- This shaft turns the driven roller of a small flat-belt conveyor and links it to a gear motor behind.
- All positions are measured along the shaft from the belt's centre line.
- Roller: 8 mm bore, 38 mm long, centred at 0, with an M4 set screw at 0.
- Bearings: two, 8 mm bore, 5 mm wide, outer faces at 47 mm in front and behind. They also locate the shaft endways; allow 0.3 mm of float at each.
- Coupling half: 8 mm bore from 67 to 81 mm behind, M4 set screw at 73 mm.
- Torque: 1.5 N m rated, 3 N m peak, at 60 rpm. A blocked belt pulls on the roller with 230 N.
- Dry room, frequent starts. 100 a year.

Four bores of 8 mm on one line call for plain ground shafting, hardened, which fits the bearings without further grinding. Only grooves, flats and end chamfers are cut.

The shaft runs from 49.5 mm in front to 80 mm behind, 1 mm short of the end of the coupling's bore. Circlip grooves, 7.6 mm in diameter and 0.9 mm wide, lie at 47.75 mm on both sides. That leaves the 0.3 mm float outside each bearing, and no shoulder is needed.

Two flats, 10 mm long and 0.5 mm deep, sit under the set screws at 0 and 73 mm. The screws then drive against a face, and their burrs stay below the bore.

Between the bearings, 230 N x 89 / 4 gives 5.1 N m of bending. Taken as a 7.5 mm round at the flat, that is about 125 MPa. Peak torque gives 35 MPa at the rear groove. Both leave room for the belt's set tension.

CAD program (build123d, mm):

```python
"""Drive shaft."""

from build123d import *

ABOVE = (Align.CENTER, Align.CENTER, Align.MIN)
SIDES = (-1, 1)
LEAD_IN = 0.5
SMALL = 20
BED_CELLS = 4
FRAME_W = BED_CELLS * SMALL
BEARING_BORE = 8
BEARING_W = 5
PLATE_T = 8
SEAT_DEPTH = 6
BEARING_OUT = FRAME_W / 2 + PLATE_T - SEAT_DEPTH + BEARING_W  # from the belt's centre line to a bearing's outer face
CLIP_GROOVE_D = 7.6
CLIP_GROOVE_W = 0.9
SHAFT_D, SHAFT_FLAT, SHAFT_FLAT_L = BEARING_BORE, 0.5, 10
END_FLOAT = 0.3  # at each circlip; the two take up the profiles' tolerance across the frame
SHAFT_END, CLIP_GROOVES = BEARING_OUT + 2.5, [s * (BEARING_OUT + END_FLOAT + CLIP_GROOVE_W / 2) for s in SIDES]
DRIVE_SHAFT_END, COUPLING_FLAT = 80, 73  # behind the belt's centre line
end = DRIVE_SHAFT_END
flats = (0, COUPLING_FLAT)

with BuildPart() as rod:
    with Locations((0, 0, -SHAFT_END)):
        Cylinder(SHAFT_D / 2, SHAFT_END + end, align=ABOVE)
    chamfer(rod.edges().filter_by(GeomType.CIRCLE), LEAD_IN)
    with BuildSketch(Plane.XZ):
        with Locations(*[(CLIP_GROOVE_D / 2, z) for z in CLIP_GROOVES]):
            Rectangle(SHAFT_D, CLIP_GROOVE_W, align=(Align.MIN, Align.CENTER))
    revolve(axis=Axis.Z, mode=Mode.SUBTRACT)
    with Locations(*[(0, SHAFT_D - SHAFT_FLAT, z) for z in flats]):
        Box(SHAFT_D, SHAFT_D, SHAFT_FLAT_L, mode=Mode.SUBTRACT)

result = rod.part
```
